The left drive wheel of a 3.6 kg robot hangs on a swinging arm. This part is that arm, and houses the greased gears.

- Datum: pivot and motor axis. x runs to the axle, y up, z outboard from the motor's face.
- Motor: 32 mm across, so that its face shuts in the first gear pin, whose bore is open behind; 6.2 mm boss, M2.5 screws at y ±8.5.
- Gear pins, 2 × 16 mm: x 13.2, 26.4 and 39.6, starting at z 0, 0.7 and −1.2. Their gears begin at z 2, 6.8 and 2; largest radius 10 mm.
- Axle: x 54.6, in a bush 8 mm across from z 1 to 5. Its gear has a radius of 11.7 mm.
- Cover at z 15.2, with 2.2 mm screws at (18.4, ±12.4) and (45.3, ±12.1). The motor's cap uses the first pair from behind.
- Spring: up to 20 N along x, at (−7.8, 29), z 13.7.
- An upper stop meets the arm 14.3 mm above the axle.
- The wheel housing's roof lies 18.1 to 19.7 mm above the pivot. The spring's lug passes it in a slot from z 11.7 to 15.7, whose end toward the axle stops the lug when the arm has dropped 30°.
- The tyre ends at z −1.5; the wheel is hollow inside it.
- Wheel torque: 0.5 N·m peak.
- 500,000 a year.

Acetal suits a case that is full of grease and on whose bosses gears rub: it slides well and doesn't stress-crack. Injection moulding gives all pin and bush seats in one half of the mould, so their spacing stays true.

The case is a tapering tub with 1.6 mm walls, 13 mm in radius round the motor and 14.3 mm round the axle, where its rim meets the stop. The axle's gear keeps about 0.9 mm of room. The floor's outside lies at z 0, 1.5 mm from the tyre; only the third pin's boss stands out 2 mm, into the hollow wheel.

The tub's outer plan has a 5.6 mm disc at each of the cover's four screws. The screw bosses widen toward the floor, and reach past the side walls. Bare, those at (45.3, ±12.1) would stand 0.14 mm further out at the floor than at the rim, and catch in the mould. The discs taper with the outside, and still cover the bosses by 0.1 mm at the floor.

Bosses rise to 0.1 mm below each gear. Their 1.98 mm bores grip the pins lightly. The bush sits in a 7.9 mm bore, with a 1 mm floor behind it.

The spring's lug is a 3 mm plate at the open edge, in line with the pull. Two 1.6 mm ribs near the pivot carry that pull down to the floor, so that the thin side wall isn't bent alone.

The model, in build123d:

```python
"""Left gear case."""

import math
from build123d import *

DRAFT, DEEP = 1, 0.6  # degrees: usual, and on deep walls
LEAD_IN = 0.3
MODULE = 0.6
PINION_T = 12
COMPOUND_T = 32
FINAL_MODULE = 0.75
FINAL_T = 10
WHEEL_GEAR_T = 30
FINAL_W = 5.6
GEAR_W = 2.6
PINION_W = 4.2
GEAR_STEP = 3
GEAR_Z = 2
CASE_WALL = 1.6
MOTOR_SEAT = 1.4
PIN_FLOOR = 0.7
STAGE = MODULE * (PINION_T + COMPOUND_T) / 2
ARM = 3 * STAGE + FINAL_MODULE * (FINAL_T + WHEEL_GEAR_T) / 2
ARM_DEPTH = 15.2
CAP_SCREWS = [(18.4, 12.4), (18.4, -12.4)]
ARM_SCREWS = [*CAP_SCREWS, (45.3, 12.1), (45.3, -12.1)]
LUG = 30
LUG_LEAN = 15
LUG_W = 6
PIN_SEAT = 1.98
BUSH_SEAT = 7.9
PILOT = {2: 1.6, 2.2: 1.7, 2.9: 2.3}


def polar(r, angle, at=(0, 0)):
    return at[0] + r * math.cos(math.radians(angle)), at[1] + r * math.sin(math.radians(angle))


def signed(values):
    return [side * v for v in values for side in (1, -1)]


def discs(d, *places):
    with BuildSketch() as sketch, Locations(*(places or [(0, 0)])):
        Circle(d / 2)
    return sketch.sketch


def outline(*points):
    """A polygon; a third number rounds that corner."""
    with BuildSketch() as sketch:
        Polygon(*[p[:2] for p in points], align=None)
        for x, y, r in (p for p in points if len(p) == 3):
            fillet(sketch.vertices().sort_by_distance((x, y, 0))[0], r)
    return sketch.sketch


def band(*circles, grow=0):
    """The outline of a band laid round circles (x, y, r), taken anticlockwise."""
    pairs = list(zip(circles, circles[1:] + circles[:1]))
    ways = [math.degrees(math.atan2(b[1] - a[1], b[0] - a[0]) - math.acos((a[2] - b[2]) / math.dist(a[:2], b[:2]))) for a, b in pairs]
    with BuildSketch() as sketch:
        with BuildLine():
            for (a, b), way, onward in zip(pairs, ways, ways[1:] + ways[:1]):
                Line(polar(a[2] + grow, way, a), polar(b[2] + grow, way, b))
                ThreePointArc(*[polar(b[2] + grow, way + (onward - way) % 360 * k / 2, b) for k in range(3)])
        make_face()
    return sketch.sketch


def joined(*sketches, less=(), within=None):
    with BuildSketch() as sketch:
        add(sketches)
        if less:
            add(less, mode=Mode.SUBTRACT)
        if within:
            add(within, mode=Mode.INTERSECT)
    return sketch.sketch


def drafted(sketches, z0, z1, draft=DRAFT, on=Plane.XY):
    """Solids that have the sketches' size at z0 and narrow toward z1."""
    solids, way = [], Vector(0, 0, math.copysign(1, z1 - z0))
    for sketch in sketches if isinstance(sketches, list) else [sketches]:
        for face in sketch.faces():
            solid = Solid.extrude(face.moved(Pos(0, 0, z0)), (0, 0, z1 - z0))
            if draft:
                walls = [f for f in solid.faces() if abs(f.normal_at().Z) < 0.5]
                solid = solid.draft(walls, Plane((0, 0, z0), z_dir=way), draft)
            solids.append(solid.moved(on.location))
    return solids


def pad(sketches, z0, z1, draft=DRAFT, on=Plane.XY):
    add(drafted(sketches, z0, z1, draft, on))


def pocket(sketches, z0, z1, draft=DRAFT, on=Plane.XY):
    add(drafted(sketches, z0, z1, draft, on), mode=Mode.SUBTRACT)


def holes(d, places, z0, z1, on=Plane.XY):
    pocket(discs(d, *places), z0, z1, 0, on)


def turned(*profile, at=(0, 0)):
    """A solid of revolution about z from its (radius, height) profile."""
    face = outline(*profile).face().moved(Rot(90, 0, 0))
    return Solid.revolve(face, 360, Axis.Z).moved(Rot(0, 0, 90)).moved(Pos(*at))


def lead_ins(d, places, mouth, inward, size=LEAD_IN):
    """Chamfers on the mouths of holes; inward is 1 if they run toward +z, else -1."""
    end = mouth + inward * (size + 0.1)
    add([turned((0, mouth), (d / 2 + size, mouth), (d / 2 - 0.1, end), (0, end), at=at) for at in places], mode=Mode.SUBTRACT)


def bores(d, places, mouth, end):
    """Holes with a lead-in."""
    holes(d, places, mouth, end)
    lead_ins(d, places, mouth, math.copysign(1, end - mouth))


def pin_seats(pins, floor):
    """Bosses that hold the gears' pins and carry the gears; each pin is (x, y, the boss's end)."""
    for x, y, end in pins:
        pad(discs(4, (x, y)), floor, end)


def motor_seat(boss, pitch, face, inside, at=(0, 0), angle=90):
    screws = [polar(r, angle, at) for r in signed([pitch / 2])]
    bores(boss + 0.1, [at], face, inside)
    holes(2.7, screws, face, inside)
    holes(5.3, screws, face + math.copysign(MOTOR_SEAT, inside - face), inside)


ARM_PINS = [(STAGE * (k + 1), 0) for k in range(3)]
ARM_PIN_Z = (0, PIN_FLOOR, -1.2)
LAST_TOP = GEAR_Z + FINAL_W + GEAR_STEP
ARM_GEARS = [(GEAR_Z, LAST_TOP + GEAR_STEP + 0.2), (LAST_TOP + GEAR_STEP - GEAR_W - PINION_W, LAST_TOP + GEAR_STEP), (GEAR_Z, LAST_TOP)]
ARM_ENDS = (0, 0, 13), (ARM, 0, 14.3)


def arm_plan():
    """Its discs enclose the screw bosses, so that the outside tapers there too."""
    return joined(band(*ARM_ENDS), discs(5.6, *ARM_SCREWS))


side = 1

eye = polar(LUG, side * (90 + LUG_LEAN))
lug = lambda grow: band((*polar(4, side * (180 + LUG_LEAN)), LUG_W / 2 + 4), (*eye, LUG_W / 2), grow=grow)
with BuildPart() as case:
    pad(arm_plan(), ARM_DEPTH, 0, DEEP)
    pad(lug(0), ARM_DEPTH, ARM_DEPTH - 3, 0)
    pad(joined(lug(0), less=[lug(-CASE_WALL)], within=discs(35)), ARM_DEPTH - 3, 0, DEEP)  # two ribs carry the spring's pull down to the floor
    pocket(band(*ARM_ENDS, grow=-CASE_WALL), ARM_DEPTH, CASE_WALL, DEEP)
    pad(discs(4.8, *ARM_SCREWS), ARM_DEPTH, CASE_WALL, -DEEP)
    pocket(discs(PILOT[2.2], *ARM_SCREWS), ARM_DEPTH, 7, DEEP)
    pocket(discs(PILOT[2.2], *CAP_SCREWS), 0, 5.6, DEEP)
    pin_seats([(*pin, low - 0.1) for pin, (low, _) in zip(ARM_PINS, ARM_GEARS)], CASE_WALL)
    pad(discs(5, ARM_PINS[2]), 0, ARM_PIN_Z[2] - 0.8)
    for pin, z, (low, _) in zip(ARM_PINS, ARM_PIN_Z, ARM_GEARS):
        bores(PIN_SEAT, [pin], low - 0.1, z)
    pad(discs(11, (ARM, 0)), CASE_WALL, 4)
    bores(BUSH_SEAT, [(ARM, 0)], 4, 1)
    holes(5.6, [(ARM, 0)], 0, 1)
    motor_seat(6.2, 17, 0, CASE_WALL)
    holes(2.5, [eye], 0, ARM_DEPTH)

result = case.part
```
